Four of these carry the removable front bumper of a driverless truck on its 6 mm steel skirt, which is curved in plan to a radius of 1,442 mm. The bumper's 4 mm deck rests on them with its underside 78 mm above the floor, and an M6 stud hangs from it at each part, 25 mm out from the skirt and reaching 16 mm below the deck; the nut must go on from below. A foot on the bumper's edge puts 300 N on one part, 160 mm from the skirt, and the yearly need is 800.

I make it a flat lug, laser-cut from 8 mm S235 and welded edge-on to the skirt. It is 40 mm wide and stands out 43 mm, which gives the deck a seat on both sides of the stud.

The foot's load bends it at the root: 300 N x 160 mm over 427 mm³ is about 112 MPa. At 5 mm thick the same load would give 288 MPa, more than S235 bears.

The root edge is straight. Over 40 mm the skirt's curve falls away by only 0.14 mm, which the weld fills. The hole is 7 mm for a 6 mm stud, so that four welded lugs can take four studs at once. Below the 8 mm lug, 8 mm of stud remains for the nut. The outer corners are rounded to 8 mm.

CAD program (OpenSCAD, mm):

```openscad
// Bumper lug.

$fn = 96;

BUMPER_LUG_T = 8;
BUMPER_STUD_OUT = 25;
LUG_W = 40;
LUG_R = 8;
STUD_HOLE_D = 7;
eps = 0.01;

module outline() {
    length = BUMPER_STUD_OUT + 18;
    hull() {
        translate([0, -LUG_W / 2])
            square([length - LUG_R, LUG_W]);
        for (y = [-1, 1] * (LUG_W / 2 - LUG_R))
            translate([length - LUG_R, y])
                circle(LUG_R);
    }
}

difference() {
    linear_extrude(BUMPER_LUG_T)
        outline();
    translate([BUMPER_STUD_OUT, 0, -eps])
        cylinder(d = STUD_HOLE_D, h = BUMPER_LUG_T + 2 * eps);
}
```
